Beside a press brake stands a fixed guard panel: two uprights of 30 mm square tube, 498 mm apart in the clear, with a perforated sheet 1.5 thick on their rear faces. Design the crosspiece that joins the uprights at top and bottom. The sheet laps it by 10 mm and must lie flat on the uprights and the crosspiece alike. Someone may lean on it with 500 N at its middle. It is used indoors, in a dusty hall, and 40 are needed a year.

For the sheet to lie flat, the crosspiece must be as deep as the uprights, so I use 30 mm square tube here too. An angle would be lighter but would leave an open edge that collects dust.

With a wall of 2 mm and its corners rounded to 4 mm outside, the tube's section modulus is 1,810 mm³. A push of 500 N at the middle of 498 mm gives 62 Nm, or 34 N/mm² even if the ends were free to turn, so S235 is ample. The tube is sawn square to 498 and welded between the uprights. It needs no holes, and the sheet's 10 mm lap leaves the rest of the face clear.

The part in build123d (millimetres):

```python
"""Right panel rail."""

from functools import cache
from build123d import *

CUT = Mode.SUBTRACT


def span(size, middle=0):
    """The two ends of a size about its middle."""
    return middle - size / 2, middle + size / 2


GATE_XS = (-2405, 2488)
TUBE = 30
TUBE_WALL = 2
PANEL_X = 1960


def outline(corners):
    """A polygon of corners (u, v) or (u, v, radius)."""
    area = sum(a[0] * b[1] - b[0] * a[1] for a, b in zip(corners, [*corners[1:], corners[0]]))
    with BuildSketch() as shape:
        Polygon(*[c[:2] for c in corners[::1 if area > 0 else -1]], align=None)
        for u, v, radius in (c for c in corners if len(c) == 3 and c[2]):
            fillet(shape.vertices().sort_by_distance((u, v, 0))[0], radius)
    return shape.sketch


def prism(axis, corners, ends, mode=Mode.ADD):
    """An outline extruded along X (corners in y, z), Y (x, z) or Z (x, y)."""
    plane = {"X": Plane.YZ.offset(min(ends)), "Y": Plane.XZ.offset(-max(ends)), "Z": Plane.XY.offset(min(ends))}[axis]
    extrude(plane * outline(corners), abs(ends[1] - ends[0]), dir=plane.z_dir, mode=mode)


def oblong(us, vs, radius=0):
    """The corners of a rectangle."""
    return [(us[0], vs[0], radius), (us[1], vs[0], radius), (us[1], vs[1], radius), (us[0], vs[1], radius)]


def box_section(axis, width, height, wall, radius, ends):
    prism(axis, oblong(span(width), span(height), radius), ends)
    prism(axis, oblong(span(width - 2 * wall), span(height - 2 * wall), radius - wall), ends, CUT)


def square_tube(axis, length):
    box_section(axis, TUBE, TUBE, TUBE_WALL, 2 * TUBE_WALL, span(length))


def plain_tube(axis, length):
    with BuildPart() as tube:
        square_tube(axis, length)
    return tube.part


PANEL_OPENINGS = [abs(x) - PANEL_X - TUBE for x in GATE_XS]


@cache
def make_right_panel_rail():
    return plain_tube("X", PANEL_OPENINGS[1])


result = make_right_panel_rail()
```
